Argon has to get from a tee to a valve inside the base of a small vacuum reactor. Pressure is 0.2 bar gauge at most, full vacuum at times, and the flow about 1.3 l/min.

Coordinates in mm: x right, y back, z up from the bench. The valve's fitting faces +x, and the line's end seats in it at (131.8, -82, 67). The tee's fitting faces -y, with its seat at (172, -11.7, 45). Both are twin-ferrule fittings for 1/4 inch (6.35 mm) tube and need 15.2 mm of straight, round tube from the seat.

The deck's underside is at z = 84.5 and the side wall at x = 198. Behind y = -60 keep to the right of x = 160, where another line runs. We build 30 a year.

One bent tube with no joint between its ends leaves only the two fittings to leak. It is annealed 316L, 6.35 x 0.9 mm: far stronger than 0.2 bar needs, soft enough for the ferrules to bite, and with a 4.55 mm bore that hardly slows 1.3 l/min.

The ends differ by 22 mm in height. A separate vertical drop would need two right-angle bends, and at a 15 mm radius these take 30 mm, so it doesn't fit. Instead the tube leaves the valve to the right, turns 90° at x = 172 into a slope that falls 22 mm over 45 mm, and levels out with a second bend of 26°.

Two bends of one radius need one former. They leave 25 mm of straight tube at the valve and nearly 22 mm at the tee, both more than the 15.2 mm that the fittings ask. Behind the first bend the tube's near side stays at x = 169, clear of the other line.

CAD program (build123d, mm):

```python
"""Gas inlet pipe. The origin is the tube's end in the valve, at (131.8, -82, 67) in the brief; the axes run the same way."""

from build123d import *

BASE_D = 265
DECK_Z = 86
SHEET = 1.5
OVERHANG = 12.5
PANEL_Y = BASE_D / 2 - OVERHANG
UNDER_DECK = DECK_Z - SHEET
SIDE_PORT_Z = 114
FLOOR_PORTS = {"pump": (-22, -52), "gas": (22, -52), "gauge": (-55, 22), "vent": (55, -22), "switch": (55, 22)}
TUBE_D = 6.35
TUBE_WALL = 0.9
TUBE_BEND_R = 15
ELBOW_REACH = 11.7
BULKHEAD_IN = 18.3
ELBOW_Z, REAR_LINE_Z, REAR_LINE_X, LINE_DROP_RUN = 32, 45, 172, 45
VALVE_BOSS_TOP = 9.5
VALVE_REACH = 11.8
VALVE_Z = UNDER_DECK - VALVE_BOSS_TOP
PORT_DROP = 8  # under the deck, ports and seat lie so much lower, to give a spanner room on the tube nuts
LINE_Z = VALVE_Z - PORT_DROP
DECK_VALVE_X = 120
DECK_VALVE_Y = -82
SIDE_VALVE_X = -106.5
VALVES = {"pump": (-DECK_VALVE_X, DECK_VALVE_Y, VALVE_Z), "gas": (DECK_VALVE_X, DECK_VALVE_Y, VALVE_Z),
          "vapour": (SIDE_VALVE_X, 0, SIDE_PORT_Z)}
VENT = (152, 45, LINE_Z)
KF_IN = 9
GAUGE_AT = (-149.5, 81, 153.5)
X, Y, Z = Vector(1, 0, 0), Vector(0, 1, 0), Vector(0, 0, 1)
ELBOWS = {name: Vector(*at, ELBOW_Z) for name, at in FLOOR_PORTS.items()}
GAUGE_FOOT = Vector(*GAUGE_AT[:2], ELBOW_Z)
ELBOW_WAY = {"pump": -X, "gas": X, "gauge": (GAUGE_FOOT - ELBOWS["gauge"]).normalized(), "vent": X, "switch": X}
ELBOW_ENDS = {name: at + ELBOW_WAY[name] * ELBOW_REACH for name, at in ELBOWS.items()}
RISER_X = (FLOOR_PORTS["gas"][0] + DECK_VALVE_X) / 2
PORTS = {**{name: Vector(VALVES[name]) - Z * PORT_DROP for name in ("pump", "gas")}, "vapour": Vector(VALVES["vapour"]), "vent": Vector(VENT)}
TEE = Vector(REAR_LINE_X, 0, REAR_LINE_Z)
TEE_WAYS = {"supply": Y, "gas": -Y, "vent": -X}
TEE_ENDS = {name: TEE + way * ELBOW_REACH for name, way in TEE_WAYS.items()}
VENT_RUN_X, VENT_BACK_Y, VENT_FRONT_Y, VENT_LOOP_X = 130, 93, -45, 107


def chamber_pipe(name, side):
    start = ELBOW_ENDS[name]
    return [start, Vector(side * RISER_X, start.Y, ELBOW_Z), Vector(side * RISER_X, DECK_VALVE_Y, LINE_Z),
            PORTS[name] - X * side * VALVE_REACH]


def rear_pipe(name, side, end_y):
    x = side * REAR_LINE_X
    return [PORTS[name] + X * side * VALVE_REACH, Vector(x, DECK_VALVE_Y, LINE_Z),
            Vector(x, DECK_VALVE_Y + LINE_DROP_RUN, REAR_LINE_Z), Vector(x, end_y, REAR_LINE_Z)]


PIPES = {
    "Pump pipe": chamber_pipe("pump", -1),
    "Gas pipe": chamber_pipe("gas", 1),
    "Foreline pipe": rear_pipe("pump", -1, PANEL_Y - KF_IN),
    "Gas inlet pipe": rear_pipe("gas", 1, TEE_ENDS["gas"].Y),
    "Supply pipe": [TEE_ENDS["supply"], Vector(REAR_LINE_X, PANEL_Y - BULKHEAD_IN, REAR_LINE_Z)],
    "Gauge pipe": [ELBOW_ENDS["gauge"], GAUGE_FOOT, Vector(*GAUGE_AT[:2], DECK_Z - BULKHEAD_IN)],
    "Vent pipe": [ELBOW_ENDS["vent"], Vector(VENT_RUN_X, ELBOWS["vent"].Y, ELBOW_Z), Vector(VENT_RUN_X, VENT_BACK_Y, ELBOW_Z),
                  Vector(VENT[0], VENT_BACK_Y, LINE_Z), PORTS["vent"] + Y * VALVE_REACH],
    "Vent inlet pipe": [PORTS["vent"] - Y * VALVE_REACH, Vector(VENT[0], VENT_FRONT_Y, LINE_Z), Vector(VENT_LOOP_X, VENT_FRONT_Y, LINE_Z),
                        Vector(VENT_LOOP_X, TEE.Y, TEE.Z), TEE_ENDS["vent"]],
}
TUBE_BORE = TUBE_D - 2 * TUBE_WALL


def tube_along(path, bore=TUBE_BORE):
    with BuildPart() as p:
        with BuildSketch(Plane(origin=path @ 0, z_dir=path % 0)):
            Circle(TUBE_D / 2)
            Circle(bore / 2, mode=Mode.SUBTRACT)
        sweep(path=path)
    return p.part


name = "Gas inlet pipe"

corners = [c - PIPES[name][0] for c in PIPES[name]]
with BuildLine() as centre:
    FilletPolyline(*corners, radius=TUBE_BEND_R)

result = tube_along(centre.wire())
```
